The battery of a robotic mower slides up into a bay from below. This part closes the bay, keeps water out and holds the pack up.

Datum: middle of the bay's lower face, x along the mower.
- The opening is 27 x 115 mm, in a flat land of 50 x 140 mm.
- The land has four blind pilot holes, 14 mm deep, for 4.2 mm tapping screws, at x ±21, y ±41.
- A silicone cord, 3 mm high and 2 mm wide, seals the joint. It is to be squeezed by 20 to 25%.
- The pack, 24 x 112 mm in plan and 0.48 kg, rests on the part with its lower end level with the land. Knocks treble its weight, to 14 N. Two foam pads of 20 x 28 mm above it, squeezed from 4 to 2.8 mm, press it down with up to 56 N more (foam at 50 kPa), so the part carries up to 70 N.
- A moving guard and a caster pass close by: stay within 54 x 140 mm, and 7 mm below the land (screw heads may reach 8 mm).
- Wet grass, and a hose from below. Opened with a screwdriver to change the pack.
- Volume: 60,000 a year.

A flat plate does the job, since the pack ends level with the land. It is moulded in PP with 30% glass: wet grass doesn't attack it, and the glass stiffens it.

The cord lies in a groove that is 2.3 mm deep at the screws, so there plate and land close on each other and squeeze it by 0.7 mm, or 23%, however hard the screws are driven. The groove runs round the pack on the narrow strip between opening and screws, 1.7 mm clear of the screw holes. No screw therefore needs a seal of its own.

The plate is 4.5 mm thick, which leaves at least 2.2 mm under the groove and 2.5 mm to the limit. It measures 51 x 132 mm. Its ends reach past the last screws, and the cord there depends on the plate's stiffness; that is the place to watch in the spray test.

The long sides bow more. The screws there stand 82 mm apart, and a solid silicone cord pushes back with about 1 N per mm, which bows the plate by 0.1 to 0.2 mm midway. A groove 2.3 mm deep all round would squeeze the cord there by only 17 to 20%, short of the 20 to 25% asked. The groove's floor therefore rises from the screws to the middle of each long side, where the groove is 2.15 mm deep. Less the bow, that squeezes the cord by 0.65 to 0.75 mm, or 22 to 25%. The pack is stiff and bears near the screws, so its load adds little to the bow.

CAD program (FreeCAD, mm):

```python
"""Hatch, drawn in its place on the mower: the brief's datum lies at (443, 0, 103), and z points up."""

import math
import FreeCAD as App
import Part
from FreeCAD import Vector


def tan(degrees):
    return math.tan(math.radians(degrees))


def both(points):
    """Each place, and its twin on the other side of y = 0."""
    return [(x, side * y) for x, y in points for side in (-1, 1)]


def oblong(x0, x1, y0, y1, radius, z, grow=0.0):
    """A wire with rounded corners at height z, moved outward by grow."""
    x0, x1, y0, y1, r = x0 - grow, x1 + grow, y0 - grow, y1 + grow, radius + grow
    up = Vector(0, 0, 1)
    return Part.Wire([
        Part.makeLine(Vector(x0 + r, y0, z), Vector(x1 - r, y0, z)),
        Part.makeCircle(r, Vector(x1 - r, y0 + r, z), up, 270, 360),
        Part.makeLine(Vector(x1, y0 + r, z), Vector(x1, y1 - r, z)),
        Part.makeCircle(r, Vector(x1 - r, y1 - r, z), up, 0, 90),
        Part.makeLine(Vector(x1 - r, y1, z), Vector(x0 + r, y1, z)),
        Part.makeCircle(r, Vector(x0 + r, y1 - r, z), up, 90, 180),
        Part.makeLine(Vector(x0, y1 - r, z), Vector(x0, y0 + r, z)),
        Part.makeCircle(r, Vector(x0 + r, y0 + r, z), up, 180, 270),
    ])


ST = {2.9: (2.3, 3.3, 6.4, 5.5, 2.4), 3.5: (2.8, 4.0, 7.6, 6.6, 2.9), 4.2: (3.3, 4.8, 9.0, 8.0, 3.5)}
SEAL_WIDE = 3.2
SEAL_DEEP = 2.3
SEAL_RISE = 0.15  # the groove is shallower by this midway between the screws on the long sides, where the cord bows the hatch
BATTERY_X, BATTERY, BAY_Z = 443, (24, 112, 77), 103  # the pack's middle along the mower, its size, and the height of the bay's lower face
HATCH_SCREWS = both([(BATTERY_X + x, 41) for x in (-21, 21)])
HATCH_T = 4.5
HATCH_SEAL_AT = 3.3


def clearance(size, at, z0, z1):
    return Part.makeCylinder(ST[size][1] / 2, z1 - z0, Vector(at[0], at[1], z0))


def battery_outline(z, grow):
    return oblong(BATTERY_X - BATTERY[0] / 2, BATTERY_X + BATTERY[0] / 2, -BATTERY[1] / 2, BATTERY[1] / 2, 3, z, grow)


def band(at, wide, z0, z1):
    """A ring that follows the battery's outline, at a distance from it."""
    outer, inner = [
        Part.Face(battery_outline(z0, grow)).extrude(Vector(0, 0, z1 - z0))
        for grow in (at + wide / 2, at - wide / 2)
    ]
    return outer.cut(inner)


top, low = BAY_Z, BAY_Z - HATCH_T
floor, reach = top - SEAL_DEEP, 2 * HATCH_SCREWS[-1][1]
crest_points = [(-reach, floor - SEAL_RISE), (0, low), (reach, floor - SEAL_RISE), (0, floor + SEAL_RISE)]
crest_wire = Part.makePolygon([Vector(BATTERY_X - BATTERY[0], y, z) for y, z in crest_points + crest_points[:1]])
crest = Part.Face(crest_wire).extrude(Vector(2 * BATTERY[0], 0, 0))  # its slopes meet the groove's floor at the screws

hatch_size = (BATTERY_X - 25.5, BATTERY_X + 25.5, -66, 66, 8)
hatch = Part.makeLoft([oblong(*hatch_size, top), oblong(*hatch_size, low, -HATCH_T * tan(2))], True, True)
hatch = hatch.cut(band(HATCH_SEAL_AT, SEAL_WIDE, floor, top).cut(crest))
for at in HATCH_SCREWS:
    hatch = hatch.cut(clearance(4.2, at, low, top))

result = hatch
Part.show(result)
```
